One of the two rods that keep a palletizing robot's tool level runs beside the forearm, from the elbow to the wrist.

- The pins are 1,350 mm apart. Each comes in from the right, out of a boss that ends 28 mm from the rod's mid-plane. It has a 30 mm seat for two 30 × 55 × 17 mm taper bearings, and a 35 mm collar for a 35 × 47 × 7 seal.
- The lower arm's fork lies in the rod's path. Its ear is round, 105 mm in radius about the elbow axis. With the forearm at its steepest, the line between the pins passes 159 mm from that axis.

The rod pulls up to 6 kN. Any stretch tilts the load. The pivots must keep dust out and take grease. We build 200 robots a year.

The pull is modest, so stiffness and clearance shape this rod. It is a ductile iron casting with an I-section, 74 mm high and 40 wide, with a 10 mm web, 9 mm flanges and four cross ribs. Sand casting forms eyes, ribs and bend at once.

A straight body would pass the fork's ear with 159 − 37 − 105 = 17 mm, too little between two moving castings. I bow the middle 56 mm away, which makes it 73.

The bow costs some stiffness. At 6 kN the section bears about 18 MPa, and the rod grows by about 0.17 mm: 0.04 from stretch and 0.13 from the bow straightening.

The eyes are 50 mm wide and leave 3 mm to the bosses. Each is bored from the left: 55 mm for both bearings, then 47 for the seal. A screwed cap closes it. Both eyes are bored in one set-up, which keeps them parallel and at the right distance.

Right behind the inner bearing's outer ring, the bearing asks for at least 48 mm to clear its cage. The 47 mm bore would be 1 mm too small there, so each eye has a relief between the two bores, 48.5 mm in diameter and 3 mm deep. That leaves 9 mm of the 47 mm bore for the 7 mm seal.

CAD program (CadQuery, mm):

```python
"""Front rod. The origin is on the wrist end's pin axis, in the rod's mid-plane: x runs to the elbow end's pin, y to the right, and z the way the rod is bowed, away from the elbow axis."""

import math
import cadquery as cq

DRAFT = 1
POCKET_DRAFT = 5
LEAD_IN = 1  # chamfer at the mouth of a bored seat
PITCH = {3: 0.5, 4: 0.7, 5: 0.8, 6: 1, 8: 1.25, 10: 1.5, 12: 1.75, 16: 2, 20: 2.5, 24: 3}
TOOLING_HOLE = 8  # the large castings are screwed to the machine's table through these
FOREARM = 1350


class B30:
    od, t = 55, 17
    abutment = 48  # the least bore behind the cup that clears the cage


class SMALL:
    bearing = B30
    seal = (35, 47, 7)
    width = 50
    cap_pcd, cap_m = 72, 5


CAP_SPIGOT = 4
CAP_SCREWS = 6
CAGE_RELIEF = 3  # depth of the relief behind the inner cup, where the seal's bore would touch the cage


class FRONT_ROD:
    length, offset, height, width = FOREARM, 56, 74, 40
    eye, neck, knee, bend = 50, 34, 150, 110
    ribs, first_rib = 4, 195
    pivot = SMALL


BAR_WEB, BAR_FLANGE, BAR_RIB, POCKET_R = 10, 9, 12, 6
BAR_TOOLING = 35  # inside the first rib


def normal(circles, k):
    """Direction in which the straight side after circle k faces."""
    (x0, z0, r0), (x1, z1, r1) = circles[k], circles[(k + 1) % len(circles)]
    return math.atan2(z1 - z0, x1 - x0) - math.acos((r0 - r1) / math.hypot(x1 - x0, z1 - z0))


def outline(circles, inset=0):
    arcs = []
    for k, (x, z, r) in enumerate(circles):
        before, after = normal(circles, k - 1), normal(circles, k)
        sweep_by = (after - before) % math.tau - (math.tau if r < 0 else 0)
        arcs.append([(x + (r - inset) * math.cos(a), z + (r - inset) * math.sin(a)) for a in (before, before + sweep_by / 2, after)])
    side = cq.Workplane("XY").moveTo(*arcs[0][0]).threePointArc(*arcs[0][1:])
    for start, middle, end in arcs[1:]:
        side = side.lineTo(*start).threePointArc(middle, end)
    return cq.Sketch().face(side.close().val())


def spun(points):
    return cq.Workplane("XZ").polyline(points).close().revolve(360, (0, 0, 0), (0, 1, 0)).val()


def bar_ribs(bar):
    bay = (bar.length - 2 * bar.first_rib) / (bar.ribs - 1)
    return [bar.first_rib + k * bay for k in range(bar.ribs)]


def bar_casting(bar):
    top, under, far = bar.offset + bar.height / 2, bar.offset - bar.height / 2, bar.length - bar.knee
    circles = [(0, 0, bar.neck), (bar.knee, under - bar.bend, -bar.bend), (far, under - bar.bend, -bar.bend),
               (bar.length, 0, bar.neck), (far, top - bar.bend, bar.bend), (bar.knee, top - bar.bend, bar.bend)]
    rod = (
        cq.Workplane("XZ")
        .placeSketch(outline(circles))
        .extrude(bar.width / 2, taper=DRAFT)
        .faces("<Y").edges().fillet(3)
        .mirror("XZ", union=True)
    )

    # A drafted pocket in each side, down to the web.
    ribs = bar_ribs(bar)
    starts = [bar.eye + BAR_RIB] + [x + BAR_RIB / 2 for x in ribs]
    ends = [x - BAR_RIB / 2 for x in ribs] + [bar.length - bar.eye - BAR_RIB]
    for x0, x1 in zip(starts, ends):
        bay = (
            outline(circles, BAR_FLANGE)
            .push([((x0 + x1) / 2, 0)])
            .rect(x1 - x0, 4 * top, mode="i")
            .reset()
            .vertices("<X or >X")
            .fillet(POCKET_R)
            .reset()
        )
        pocket = (
            cq.Workplane("XZ", origin=(0, bar.width / 2, 0))
            .placeSketch(bay)
            .extrude((bar.width - BAR_WEB) / 2, taper=POCKET_DRAFT)
            .faces("<Y").edges().fillet(3)
        )
        rod = rod.cut(pocket).cut(pocket.mirror("XZ"))

    for x in (0, bar.length):
        eye = (
            cq.Workplane("XZ", origin=(x, 0, 0))
            .circle(bar.eye)
            .extrude(bar.pivot.width / 2, taper=DRAFT)
            .mirror("XZ", union=True)
        )
        rod = rod.union(eye)
    return rod


def eye_bore(p):
    cups = CAP_SPIGOT + 2 * p.bearing.t
    seat, relief, seal = p.bearing.od / 2, (p.bearing.abutment + 0.5) / 2, p.seal[1] / 2
    return spun([
        (0, 1), (seat + LEAD_IN, 1), (seat + LEAD_IN, 0), (seat, -LEAD_IN), (seat, -cups),
        (relief, -cups), (relief, -cups - CAGE_RELIEF),
        (seal, -cups - CAGE_RELIEF), (seal, -p.width - 0.5), (0, -p.width - 0.5),
    ])


def tapped(m, depth, run_out=3):
    pitch = PITCH[m]
    r, drilled = round(m - pitch + 0.01, 1) / 2, depth + run_out * pitch
    return spun([(0, 1), (m / 2, 1), (m / 2, -depth), (r, -depth), (r, -drilled), (0, -drilled - 0.6 * r)])


bar = FRONT_ROD
pivot = bar.pivot

eyes = [(0, 0), (bar.length, 0)]
screw_angles = [math.tau * k / CAP_SCREWS for k in range(CAP_SCREWS)]
cap_screws = [(x + pivot.cap_pcd / 2 * math.cos(a), z + pivot.cap_pcd / 2 * math.sin(a)) for x, z in eyes for a in screw_angles]
clamps = [(x, bar.offset) for x in (bar.first_rib + BAR_TOOLING, bar.length - bar.first_rib - BAR_TOOLING)]

bore = eye_bore(pivot)
cap_hole = tapped(pivot.cap_m, 13)

result = (
    bar_casting(bar)
    .copyWorkplane(cq.Workplane("XZ", origin=(0, -pivot.width / 2, 0)))
    .pushPoints(eyes)
    .cutEach(lambda loc: bore.moved(loc), True)
    .pushPoints(clamps)
    .hole(TOOLING_HOLE)
    .pushPoints(cap_screws)
    .cutEach(lambda loc: cap_hole.moved(loc), True)
)
```
